- Robot elbow housing for two drives. x forward, y left, z up; J3 axis y; J4 axis along x at z 180.
- J3 reducer, from right: Ø145 flange seated at y −98, spigot Ø124 × 18, 16 M6 on Ø134.5, 6 mm dowel.
- J3 motor, from left: face y −35, pilot Ø70, four M6 on Ø90, seal Ø47.
- J4 reducer, from front: pilot Ø113, seat x 182.5, 12 M5 on Ø100, 5 mm dowel at y 50, z 180; ring spigot Ø170, face x 190, eight M5 on Ø185.
- Rear, x 120: wheel Ø126; pinion Ø48 at y 69, z 132; cover: five M5, two dowels on Ø142.
- Shelf, 10 kg: z 85, M6 at x −46/54, y −114/−50.
- Stop, y −128, z 54: M12 at x 126/152, 12 mm dowels at x 107/171; up to 14 kN a dowel.
- Junction box, y −104: M4 at x 173, z 104/172.
- Greased inside; M8 × 1 plugs: on y −35 at x −52, z 0 and x 0, z −52; on y −104 at x 148, z 194.
- Earth screw M5: y −35, x 52, z 0. J3 zero slot, 3 × 3: y −128, z 0, at the front of the mouth.
- 300 yearly.

Two crossing drives in one moving housing ask for a light, cored shape, so this is sand cast in A356 and heat treated to T6. It is cast on its side, with a core through the J4 barrel and draft of 1.2°.

The J3 housing starts at Ø160. After draft, about 4.5 mm remains round the Ø147 mouth that clears the reducer's flange. The barrel grows to Ø198 at the front, to hold the ring's screws. A lobe at its lower left takes the pinion.

The rear mouth is Ø128, so the Ø126 wheel passes. Through the same mouth the twelve J4 screws are driven.

At the stop, 14 kN on a 12 mm dowel pressed 12 deep gives 14 000 / 144 = 97 MPa on the aluminium. The M12 threads are 30 deep, 2.5 diameters.

All seats are machined after casting.

The part in FreeCAD (millimetres):

```python
"""Elbow."""

import math
import FreeCAD as App
import Part
from FreeCAD import Vector

WAYS = {"+X": (1, 0, 0), "-X": (-1, 0, 0), "+Y": (0, 1, 0), "-Y": (0, -1, 0), "+Z": (0, 0, 1), "-Z": (0, 0, -1)}
PITCH = {3: 0.5, 4: 0.7, 5: 0.8, 6: 1, 8: 1.25, 10: 1.5, 12: 1.75, 16: 2}
TAP_DRILL = {3: 2.5, 4: 3.3, 5: 4.2, 6: 5, 8: 6.8, 10: 8.5, 12: 10.2, 16: 14}
CLEAR = {3: 3.4, 4: 4.5, 5: 5.5, 6: 6.6, 8: 9, 10: 11, 12: 13.5, 16: 17.5}
CENTRE = [(0, 0)]


def polar(radius, angle, about=(0, 0)):
    return about[0] + radius * math.cos(math.radians(angle)), about[1] + radius * math.sin(math.radians(angle))


def ring(diameter, count, start=0, about=(0, 0)):
    return [polar(diameter / 2, start + 360 * k / count, about) for k in range(count)]


def grid(across, along):
    return [(u, v) for u in across for v in along]


def about(size, middle=0):
    return middle - size / 2, middle + size / 2


def on_plane(axis, level, point):
    """A point on the plane across axis at level; point holds the other two coordinates in x, y, z order."""
    u, v = point
    return {"X": Vector(level, u, v), "Y": Vector(u, level, v), "Z": Vector(u, v, level)}[axis]


def spot(way, level, point=(0, 0)):
    """A place on a face that looks along way, its z pointing out; point holds the other two coordinates in x, y, z order."""
    x = Vector(0, 1, 0) if way[1] == "X" else Vector(1, 0, 0)
    z = Vector(*WAYS[way])
    return App.Placement(on_plane(way[1], level, point), App.Rotation(x, z.cross(x), z, "ZXY"))


class Holes:
    """Like holes in one face: lead is the chamfer at the mouth; a thread's depth is its full-thread length."""

    def __init__(self, way, level, points, d, depth, lead=0, thread=False, through=False):
        self.way = way
        self.level = level
        self.points = points
        self.d = d
        self.depth = depth
        self.lead = lead
        self.thread = thread
        self.through = through

    def places(self):
        return [spot(self.way, self.level, point) for point in self.points]

    @property
    def drilled(self):
        return self.depth if self.through or not self.thread else self.depth + math.ceil(3 * PITCH[self.d])


def tapped(way, level, points, m, depth, through=False):
    return Holes(way, level, points, m, depth, thread=True, through=through)


def passing(way, level, points, d, depth, lead=0):
    return Holes(way, level, points, d, depth, lead, through=True)


PLUG_COLLAR = {8: (12, 4), 5: (8, 3.5)}


def plug_seats(way, level, points, m, depth=1):
    """Spot faces for the plugs' collars."""
    return Holes(way, level, points, PLUG_COLLAR[m][0] + 2, depth)


def ports(way, level, points, m, depth):
    return Holes(way, level, points, m, depth, thread=True, through=True)


def ports_in(faces, m, wall):
    """The ports in spot faces, through what these leave of the wall."""
    return ports(faces.way, faces.level - sum(WAYS[faces.way]) * faces.depth, faces.points, m, wall - faces.depth)


def dowelled(way, level, point, d):
    """The reamed hole that half of a dowel, two diameters long, is pressed into."""
    return Holes(way, level, [point], d - PIN_PRESS, d + 1)


class Notch:
    """Half of an axis's zero mark: a slot in a face, from its open end inward. At zero one gauge blade enters both halves."""

    def __init__(self, level, ends, depth=3, width=3):
        self.level = level
        self.ends = ends
        self.depth = depth
        self.width = width


ELBOW_RISE = 180
DRAFT = 1.2
CAST_ROUND = 4
PIN_PRESS = 0.02


class Servo:
    def __init__(self, pilot_d, pilot, pcd):
        self.pilot_d = pilot_d
        self.pilot = pilot
        self.pcd = pcd


SERVO_80 = Servo(70, 3, 90)


class Cycloidal:
    def __init__(self, flange_d, spigot_d, spigot, case_bolts):
        self.flange_d = flange_d
        self.spigot_d = spigot_d
        self.spigot = spigot
        self.case_bolts = case_bolts


J3_RV = Cycloidal(145, 124, 18, (134.5, 16, 6))


def case_ring(rv, about=(0, 0)):
    return ring(*rv.case_bolts[:2], 180 / rv.case_bolts[1], about)


def case_dowel(rv, about=(0, 0)):
    """Its place, between two screws, and its diameter."""
    return polar(rv.case_bolts[0] / 2, 0, about), rv.case_bolts[2]


def motor_ring(servo, about=(0, 0)):
    return ring(servo.pcd, 4, 45, about)


FOOT = 300
MOTOR_FACE, CASE_SEAT = -35, -98  # y of the J3 motor's face and of the J3 reducer's seat
SEAL_J3 = (32, 47, 7)
ELBOW_D, ELBOW_RIGHT, ELBOW_TOP = 160, -128, 85
SHELF_PAD, ELBOW_CHIN = (-58, 64), 45
J4_AXIS = (0, ELBOW_RISE)
BARREL_D, BARREL_REAR_D, BARREL_X = 198, 164, (120, 148, 190)
BARREL_FLANK = -104
J3_WALL = -56
J3_MOTOR_BORE = Holes("+Y", MOTOR_FACE, CENTRE, SERVO_80.pilot_d, SERVO_80.pilot + 1, 0.5)
J3_SEAL_SEAT = Holes("+Y", MOTOR_FACE - J3_MOTOR_BORE.depth, CENTRE, SEAL_J3[1], SEAL_J3[2] + 4, 0.5)
J3_SHAFT_HOLE = passing("+Y", J3_SEAL_SEAT.level - J3_SEAL_SEAT.depth, CENTRE, SEAL_J3[0] + 4, 8)
J3_MOTOR_THREADS = tapped("+Y", MOTOR_FACE, motor_ring(SERVO_80), 6, 14)
J3_PORTS = ports("+Y", MOTOR_FACE, [polar(52, angle) for angle in (180, 270)], 8, MOTOR_FACE - J3_WALL + CAST_ROUND)
ELBOW_EARTH = tapped("+Y", MOTOR_FACE, [(52, 0)], 5, 9)
J3_FLANGE_BORE = Holes("-Y", ELBOW_RIGHT, CENTRE, J3_RV.flange_d + 2, CASE_SEAT - ELBOW_RIGHT, 1)
J3_SPIGOT_BORE = Holes("-Y", CASE_SEAT, CENTRE, J3_RV.spigot_d, J3_RV.spigot + 2, 1)
J3_CASE_THREADS = tapped("-Y", CASE_SEAT, case_ring(J3_RV), 6, 13)
J3_CASE_DOWEL = dowelled("-Y", CASE_SEAT, *case_dowel(J3_RV))
ELBOW_MARK = Notch(ELBOW_RIGHT, [(J3_FLANGE_BORE.d / 2 - 3, 0), (ELBOW_D / 2 + 3, 0)])
J3_STOP_LINE = 54
J3_STOP_THREADS = tapped("-Y", ELBOW_RIGHT, grid((126, 152), [J3_STOP_LINE]), 12, 30)
J3_STOP_DOWELS = [dowelled("-Y", ELBOW_RIGHT, (x, J3_STOP_LINE), 12) for x in (107, 171)]
SHELF_THREADS = tapped("+Z", ELBOW_TOP, grid((-46, 54), (-114, -50)), 6, 15)
JUNCTION_AT = (155, 138)
JUNCTION_THREADS = tapped("-Y", BARREL_FLANK, grid([JUNCTION_AT[0] + 18], (JUNCTION_AT[1] - 34, JUNCTION_AT[1] + 34)), 4, 9)
J4_FILL_SEAT = plug_seats("-Y", BARREL_FLANK, [(148, ELBOW_RISE + 14)], 8, 1.5)
J4_FILL = ports_in(J4_FILL_SEAT, 8, 22)
J4_MODULE = 1.5
J4_PINION_TEETH = 30
J4_WHEEL_TEETH = 82
J4_MOTOR_ANGLE, J4_LOBE = -35, 82
J4_MOTOR_AT = polar(J4_MODULE * (J4_PINION_TEETH + J4_WHEEL_TEETH) / 2, J4_MOTOR_ANGLE, J4_AXIS)
GEAR_COVER_D = 158
GEAR_ROOM_X, GEAR_ROOM_D = (134, 163), 170
GEAR_MOUTH = passing("-X", BARREL_X[0], [J4_AXIS], 128, GEAR_ROOM_X[0] - BARREL_X[0] + 1, 0.5)
PINION_POCKET = Holes("-X", BARREL_X[0], [J4_MOTOR_AT], 54, 28)
GEAR_COVER_THREADS = tapped("-X", BARREL_X[0], [polar(71, a, J4_AXIS) for a in (25, 85, 145, 205, 265)], 5, GEAR_ROOM_X[0] - BARREL_X[0], True)
J4_SPLINE_D = 113
J4_SPLINE_PCD = 100
J4_WAVE_D = 80
RING_SPIGOT = (170, 3)
RING_RECESS = Holes("+X", BARREL_X[2], [J4_AXIS], RING_SPIGOT[0], RING_SPIGOT[1] + 0.5, 0.5)
J4_PILOT = Holes("+X", RING_RECESS.level - RING_RECESS.depth, [J4_AXIS], J4_SPLINE_D, 4, 0.5)
J4_SEAT = J4_PILOT.level - J4_PILOT.depth
J4_SPLINE_DOWEL = dowelled("+X", J4_SEAT, (J4_SPLINE_PCD / 2, ELBOW_RISE), 5)
J4_SCREW_FACE = Holes("-X", GEAR_ROOM_X[1], [J4_AXIS], 116, 2)
J4_HUB_HOLE = passing("+X", J4_SEAT, [J4_AXIS], J4_WAVE_D + 4, J4_SEAT - GEAR_ROOM_X[1])
J4_SPLINE_HOLES = passing("+X", J4_SEAT, ring(J4_SPLINE_PCD, 12, 15, J4_AXIS), CLEAR[5], J4_SEAT - GEAR_ROOM_X[1] - 2)
RING_THREADS = tapped("+X", BARREL_X[2], ring(185, 8, 22.5, J4_AXIS), 5, 12)


def contour(start, steps, lead=0.5):
    """The (radius, z) outline through steps of (diameter, end), chamfered at each outer corner."""
    points = []
    for k, (d, end) in enumerate(steps):
        r = d / 2
        first = k == 0 or d - steps[k - 1][0] > 2 * lead
        last = k == len(steps) - 1 or d - steps[k + 1][0] > 2 * lead
        points += [(r - lead, start), (r, start + lead)] if first else [(r, start)]
        points += [(r, end - lead), (r - lead, end)] if last else [(r, end)]
        start = end
    return points


def turned(outside):
    """Revolves what lies between a (radius, z) outline and the z axis."""
    points = list(dict.fromkeys([(0, outside[0][1]), *outside, (0, outside[-1][1])]))
    section = Part.Face(Part.makePolygon([Vector(r, 0, z) for r, z in points + points[:1]]))
    return section.revolve(Vector(0, 0, 0), Vector(0, 0, 1), 360)


def slab(points, axis, start, end):
    """Extrudes a polygon from one level to another; its two coordinates follow x, y, z order."""
    outline = Part.makePolygon([on_plane(axis, start, point) for point in points + points[:1]])
    return Part.Face(outline).extrude(Vector(*WAYS["+" + axis]) * (end - start))


def drafted(points, radii, start, end, draft):
    """A prism along Y that narrows on the way; points are its x, z corners, counterclockwise, and radii their rounds."""
    if end > start:
        # drawn towards -Y, then turned over, so that its faces look outward
        turned_over = [(x, -z) for x, z in reversed(points)]
        return drafted(turned_over, radii[::-1], -start, -end, draft).rotated(Vector(0, 0, 0), Vector(1, 0, 0), 180)
    inset = abs(end - start) * math.tan(math.radians(draft))
    along = Vector(0, end - start, 0)
    corners = [Vector(x, start, z) for x, z in points]
    count = len(corners)
    faces, near, far = [], [], []
    near_rim, far_rim = [[] for _ in corners], [[] for _ in corners]
    for k, radius in enumerate(radii):
        corner = corners[k]
        before = (corner - corners[k - 1]).normalize()
        after = (corners[(k + 1) % count] - corner).normalize()
        inward = [Vector(-way.z, 0, way.x) for way in (before, after)]
        mitre = (inward[0] + inward[1]) * (1 / (1 + inward[0].dot(inward[1])))
        if radius:
            centre = corner + mitre * radius
            middle = (inward[0] + inward[1]).normalize()
            near.append([centre - n * radius for n in inward])
            far.append([centre + along - n * (radius - inset) for n in inward])
            near_rim[k].append(Part.Arc(near[k][0], centre - middle * radius, near[k][1]).toShape())
            far_rim[k].append(Part.Arc(far[k][0], centre + along - middle * (radius - inset), far[k][1]).toShape())
            slant = Part.LineSegment(near[k][0], far[k][0]).toShape()
            faces.append(slant.revolve(centre, Vector(0, -1, 0), math.degrees(before.getAngle(after))))
        else:
            near.append([corner, corner])
            far.append([corner + along + mitre * inset] * 2)
    for k in range(count):
        a, b = near[k][1], near[(k + 1) % count][0]
        c, d = far[(k + 1) % count][0], far[k][1]
        near_rim[k].append(Part.LineSegment(a, b).toShape())
        far_rim[k].append(Part.LineSegment(d, c).toShape())
        faces.append(Part.Face(Part.makePolygon([a, b, c, d, a])))
    for rim in (near_rim, far_rim):
        faces.append(Part.Face(Part.Wire([edge for edges in rim for edge in edges])))
    solid = Part.Solid(Part.Shell(faces))
    if solid.Volume < 0:
        solid.reverse()
    return solid


def drafted_disc(d, start, end, draft):
    """A disc round the Y axis that narrows on the way."""
    radius = {start: d / 2, end: d / 2 - abs(end - start) * math.tan(math.radians(draft))}
    low, high = sorted((start, end))
    return Part.makeCone(radius[low], radius[high], high - low, Vector(0, low, 0), Vector(0, 1, 0))


def rounded(part, level, radius):
    """Rounds the edges of the flat face at y = level."""
    return part.makeFillet(radius, [e for e in part.Edges if all(abs(v.Y - level) < 0.01 for v in e.Vertexes)])


def holes_alone(h):
    """The room that a group of Holes takes."""
    r = h.d / 2
    wall = [(r + h.lead, 0), (r, -h.lead), (r, -h.depth)]
    if h.drilled > h.depth:
        wall += [(TAP_DRILL[h.d] / 2, -h.depth), (TAP_DRILL[h.d] / 2, -h.drilled)]
    cutter = turned(wall)
    return Part.makeCompound([cutter.transformed(place.toMatrix()) for place in h.places()])


def cut(part, *groups):
    for holes in groups:
        part = part.cut(holes_alone(holes)).removeSplitter()
    return part


def mark(part, notch):
    (left, z), (right, _) = notch.ends
    y, r = notch.level, notch.width / 2
    slot = Part.Wire([
        Part.LineSegment(Vector(left, y, z - r), Vector(right, y, z - r)).toShape(),
        Part.Arc(Vector(right, y, z - r), Vector(right + r, y, z), Vector(right, y, z + r)).toShape(),
        Part.LineSegment(Vector(right, y, z + r), Vector(left, y, z + r)).toShape(),
        Part.Arc(Vector(left, y, z + r), Vector(left - r, y, z), Vector(left, y, z - r)).toShape(),
    ])
    return part.cut(Part.Face(slot).extrude(Vector(0, notch.depth, 0))).removeSplitter()


def band(low, high):
    """A band from low to high along X, its two edges drafted away from the parting y = 0; it is seen along Z."""
    fall = FOOT * math.tan(math.radians(DRAFT))
    points = [(low, 0), (low + fall, FOOT), (high - fall, FOOT), (high, 0), (high - fall, -FOOT), (low + fall, -FOOT)]
    return slab(points, "Z", 0, FOOT)


def elbow_body():
    foot, chin = polar(ELBOW_D / 2, -55), (BARREL_X[2] - 3, ELBOW_CHIN)
    # the arm's lower flank starts just inside the round
    flank = (foot[0] + 0.02 * (chin[0] - foot[0]), foot[1] + 0.02 * (chin[1] - foot[1]))
    arm = [flank, chin, (BARREL_X[2] - 3, ELBOW_TOP - 3), (0, ELBOW_TOP - 3), (0, 0)]
    shelf = [(SHELF_PAD[0] - 8, 36), (0, 0), (SHELF_PAD[1], 40), (SHELF_PAD[1], ELBOW_TOP + 4), (SHELF_PAD[0], ELBOW_TOP + 4)]
    body = drafted_disc(ELBOW_D, MOTOR_FACE, ELBOW_RIGHT, DRAFT)
    body = body.fuse(drafted(arm, [0, 20, 0, 0, 0], MOTOR_FACE, ELBOW_RIGHT, DRAFT))
    body = body.fuse(drafted(shelf, [0] * 5, MOTOR_FACE, ELBOW_RIGHT, DRAFT)).removeSplitter()
    return rounded(body, MOTOR_FACE, CAST_ROUND)


def lobe_body():
    """The bulge round the J4 pinion."""
    (left, right), (low, high) = (about(J4_LOBE, middle) for middle in J4_MOTOR_AT)
    points = [(0, low - 2), (right, low), (right, high), (GEAR_COVER_D / 2 - 4, ELBOW_RISE + 32), (-40, ELBOW_RISE)]
    lobe = slab(points, "X", BARREL_X[0], BARREL_X[2])
    lobe = lobe.makeFillet(20, [e for e in lobe.Edges if e.BoundBox.YMin > right - 0.01 and e.BoundBox.XLength > 1])
    return lobe.common(band(0, BARREL_X[0] + 42))


def elbow_blank():
    rear, full, front = BARREL_X
    barrel = turned([(BARREL_REAR_D / 2, rear), (BARREL_D / 2 - 9, rear + 8), (BARREL_D / 2 - 2, full), (BARREL_D / 2, front)])
    barrel = barrel.transformed(spot("+X", 0, J4_AXIS).toMatrix())
    barrel = barrel.makeFillet(12, [e for e in barrel.Edges if isinstance(e.Curve, Part.Circle) and rear + 1 < e.CenterOfMass.x < front - 1])

    left, right, low, high = rear + 6, front - 1, ELBOW_TOP - 12, ELBOW_RISE + 26
    flank = drafted([(left, low), (right, low), (right, high), (left, high)], [8] * 4, 0, BARREL_FLANK, DRAFT)
    flank = rounded(flank, BARREL_FLANK, 2)

    web = slab([(MOTOR_FACE - 5, ELBOW_CHIN + 6), (0, ELBOW_CHIN + 4), (58, ELBOW_TOP + 4), (0, ELBOW_RISE), (MOTOR_FACE - 5, ELBOW_TOP + 20)], "X", rear, front)
    web = web.common(band(rear + 4, front - 8))

    blank = barrel
    for body in (lobe_body(), elbow_body(), flank, web):
        blank = blank.fuse(body).removeSplitter()

    # cast pockets, drafted, with a round edge at their floors
    mouth = ELBOW_RIGHT - 1
    corner = drafted([(90, -17), (160, J3_STOP_LINE - 16), (90, J3_STOP_LINE - 16)], [7] * 3, mouth, MOTOR_FACE - 10, 2)
    pockets = [
        rounded(corner, MOTOR_FACE - 10, 3),
        rounded(drafted_disc(J3_RV.spigot_d - 5, mouth, J3_WALL, DRAFT), J3_WALL, CAST_ROUND),
        rounded(drafted_disc(J3_FLANGE_BORE.d - 6, mouth, CASE_SEAT - 3, DRAFT), CASE_SEAT - 3, 2.5),
    ]
    for pocket in pockets:
        blank = blank.cut(pocket).removeSplitter()
    return blank


def elbow_room():
    room = turned(contour(BARREL_X[0] - 8, [(GEAR_MOUTH.d - 6, GEAR_ROOM_X[0]), (GEAR_ROOM_D, GEAR_ROOM_X[1]), (J4_HUB_HOLE.d - 6, BARREL_X[2] + 8)], 3)[1:-1])
    return room.transformed(spot("+X", 0, J4_AXIS).toMatrix())


GEAR_COVER_PINS = Holes("-X", BARREL_X[0], [polar(71, a, J4_AXIS) for a in (55, 235)], 5 - PIN_PRESS, 8)

elbow = elbow_blank()
elbow = elbow.cut(elbow_room()).removeSplitter()
over_shelf = Part.makeBox(SHELF_PAD[1] - SHELF_PAD[0] + 11, MOTOR_FACE - ELBOW_RIGHT + 2, 6, Vector(SHELF_PAD[0] - 9, ELBOW_RIGHT - 1, ELBOW_TOP))
elbow = elbow.cut(over_shelf).removeSplitter()
elbow = cut(elbow, J3_MOTOR_BORE, J3_SEAL_SEAT, J3_SHAFT_HOLE, J3_MOTOR_THREADS, J3_PORTS, ELBOW_EARTH)
elbow = cut(elbow, J3_FLANGE_BORE, J3_SPIGOT_BORE, J3_CASE_THREADS, J3_CASE_DOWEL, J3_STOP_THREADS, *J3_STOP_DOWELS, JUNCTION_THREADS, SHELF_THREADS)
elbow = cut(elbow, GEAR_MOUTH, PINION_POCKET, J4_SCREW_FACE, GEAR_COVER_THREADS, GEAR_COVER_PINS, J4_FILL_SEAT, J4_FILL)
elbow = cut(elbow, RING_RECESS, J4_PILOT, J4_HUB_HOLE, J4_SPLINE_HOLES, J4_SPLINE_DOWEL, RING_THREADS)
elbow = mark(elbow, ELBOW_MARK)

result = elbow
Part.show(result)
```
